Visitors read this part as the robot's face: the skin of a head that turns 60 degrees each way on its neck, indoors. Measure from the neck's axis at the head's underside, y back, z up. A floor of 156 × 128 × 4 mm with 10 mm corners, centred at y −15, closes it from below, with plain M3 holes at (±68, −69) and (±68, 39). Two lamp boards stand on that floor, 34 × 40 mm, at x ±42, y −63, z 114, and enter with it. They shine through one round-ended opal strip, 142 × 30 × 2 mm, in the front at z 114, as two separate eyes. Below, at z 65, sits a presence sensor with a 23 mm lens and board holes 28.5 mm apart. Each side holds a 40 mm speaker at y −36, z 102 and a 9.7 × 6.5 mm microphone at y −62, z 91. Room: 170 mm round the axis, 220 mm up. Three a year.

I print the shell in PETG, upright, and paint it; three a year don't repay a mould. It is a rounded wedge, 244 mm wide and 198 mm high, with 3 mm walls and 42 mm edges. Its farthest corner turns at 156 mm from the axis. Support comes out through the floor's opening.

The floor lies flush in a recess, on a 5 mm ledge. Four thickened corners take M3 inserts.

Behind the opal strip's seat, a tunnel runs 48 mm back from the face to keep the light in. It ends 1 mm ahead of the floor's opening, so the lamp boards can rise behind it. A 3 mm web splits it into two eyes.

The presence sensor looks through a 23.4 mm hole and is screwed to two bosses. Each speaker is glued inside the flat side, behind a slanted field of 24 holes of 3 mm. Only 15 of them meet the speaker. The other nine open into the head beside it and would let its rear sound out, so they must be taped over from inside before the floor goes on. Each microphone sits in its own socket behind a 9 mm port.

The model, in CadQuery:

```python
"""Head shell."""

import math
import cadquery as cq

WALL = 3
LIP_PLAY = 0.3
LUG_H = 12
HEAD_W, HEAD_H, HEAD_FRONT, HEAD_HEEL = 244, 198, -123, 148
HEAD_SLOPE, HEAD_EDGE_R, HEAD_CROWN_R = 43, 42, 76
EYE_SLOT, EYE_T, EYE_Z = (142, 30), 2, 114
SPOT_D, SPOT_Z = 23, 65
PRESENCE_HOLES = 28.5
LENS_FLANGE = 4
GRILLE_START, GRILLE_PITCH, GRILLE_SHIFT, GRILLE_D, GRILLE = (-76, 126), 8, 7, 3, (4, 6)
MIC_AT, MIC_PORT_D = (-62, 91), 9
MIC_D = 9.7
MIC_L = 6.5
FLOOR_Y, FLOOR_SIZE, FLOOR_T, FLOOR_LEDGE, FLOOR_SCREWS = -15, (156, 128), 4, 5, (136, 108)
SIDES = (1, -1)


def corners(size, centre=(0, 0)):
    return sorted({(centre[0] + a * size[0] / 2, centre[1] + b * size[1] / 2) for a in SIDES for b in SIDES})


PRESENCE_SEATS = corners((PRESENCE_HOLES, 0), (0, SPOT_Z))
FLANGED = {3: (4, 5, 6.4, 0.8), 4: (5.6, 7, 8, 0.8), 5: (6.4, 8, 9, 1)}  # flanged heat-set inserts: diameter, length, and the flange's diameter and thickness


def flanged_holes(body, points, z, size):
    """Holes for flanged inserts, up from z, with the flange's recess."""
    d, length, flange, thick = FLANGED[size]
    seats = cq.Workplane("XY", origin=(0, 0, z)).pushPoints(points)
    return body.cut(seats.circle(d / 2).extrude(length + 1.5)).cut(seats.circle(flange / 2).extrude(thick))


def head_body(inset):
    """A wedge with a crowned top, rounded all over."""
    slope = math.radians(HEAD_SLOPE)
    back = cq.Plane(origin=(0, HEAD_HEEL, 0), xDir=(1, 0, 0), normal=(0, math.cos(slope), math.sin(slope)))
    core = (
        cq.Workplane("XZ", origin=(0, HEAD_FRONT + HEAD_EDGE_R, 0))
        .center(0, HEAD_H / 2)
        .rect(HEAD_W - 2 * HEAD_EDGE_R, HEAD_H - 2 * HEAD_EDGE_R)
        .extrude(HEAD_FRONT - HEAD_HEEL)
        .edges("|Y and >Z")
        .fillet(HEAD_CROWN_R - HEAD_EDGE_R)
        .cut(cq.Workplane(back).workplane(offset=-HEAD_EDGE_R).rect(1000, 1000).extrude(500))
        .solids()
    )
    return core.shell(HEAD_EDGE_R - inset).union(core)


def floor_block(height, grow=0.0):
    return (
        cq.Workplane("XY")
        .center(0, FLOOR_Y)
        .rect(FLOOR_SIZE[0] + 2 * grow, FLOOR_SIZE[1] + 2 * grow)
        .extrude(height)
        .edges("|Z")
        .fillet(10 + grow)
    )


def ear(side):
    """A workplane inside the head's flat side."""
    return cq.Workplane("YZ", origin=(side * (HEAD_W / 2 - WALL), 0, 0))


def upright(y):
    """An upright workplane across the head, facing the front."""
    return cq.Workplane("XZ", origin=(0, y, 0))


def eye_slot(grow, depth):
    return upright(HEAD_FRONT).center(0, EYE_Z).slot2D(EYE_SLOT[0] + grow, EYE_SLOT[1] + grow).extrude(-depth)


baffle = FLOOR_Y - FLOOR_SIZE[1] / 2 + FLOOR_LEDGE - HEAD_FRONT - 1
grille = [(GRILLE_START[0] + GRILLE_PITCH * i + GRILLE_SHIFT * k, GRILLE_START[1] - GRILLE_PITCH * k) for i in range(GRILLE[0]) for k in range(GRILLE[1])]

room = head_body(WALL)
room = room.cut(floor_block(LUG_H, WALL + 1))  # frame round the floor
room = room.cut(eye_slot(8, baffle))  # light baffle
for side in SIDES:  # sockets of the microphones
    room = room.cut(ear(side).center(*MIC_AT).circle((MIC_D + 5) / 2).extrude(-side * (MIC_L - 1.5)))

shell = head_body(0).cut(room)
shell = shell.cut(floor_block(FLOOR_T, LIP_PLAY))
lugs = (
    cq.Workplane("XY")
    .pushPoints(corners((FLOOR_SCREWS[0] + 8, FLOOR_SCREWS[1] + 8), (0, FLOOR_Y)))
    .rect(20, 20)
    .extrude(LUG_H)
    .edges("|Z")
    .fillet(6)
)
shell = shell.cut(floor_block(LUG_H, -FLOOR_LEDGE).cut(lugs))
shell = flanged_holes(shell, corners(FLOOR_SCREWS, (0, FLOOR_Y)), FLOOR_T, 3)

shell = shell.cut(eye_slot(0.4, EYE_T))
bridge = upright(HEAD_FRONT).center(0, EYE_Z).rect(WALL, EYE_SLOT[1]).extrude(-baffle)
shell = shell.cut(eye_slot(-4, baffle).cut(bridge))

inner_front = HEAD_FRONT + WALL
shell = shell.cut(upright(inner_front).center(0, SPOT_Z).circle((SPOT_D + 0.4) / 2).extrude(WALL))
# bosses of the presence sensor
shell = shell.union(upright(inner_front).pushPoints(PRESENCE_SEATS).rect(4.8, 8).extrude(-LENS_FLANGE))
shell = shell.cut(upright(inner_front + LENS_FLANGE).pushPoints(PRESENCE_SEATS).circle(1.7 / 2).extrude(LENS_FLANGE + 1.6))

for side in SIDES:
    shell = shell.cut(ear(side).pushPoints(grille).circle(GRILLE_D / 2).extrude(WALL, both=True))
    shell = shell.cut(ear(side).center(*MIC_AT).circle((MIC_D + 0.3) / 2).extrude(-side * MIC_L))
    shell = shell.cut(ear(side).center(*MIC_AT).circle(MIC_PORT_D / 2).extrude(side * WALL))

result = shell
```
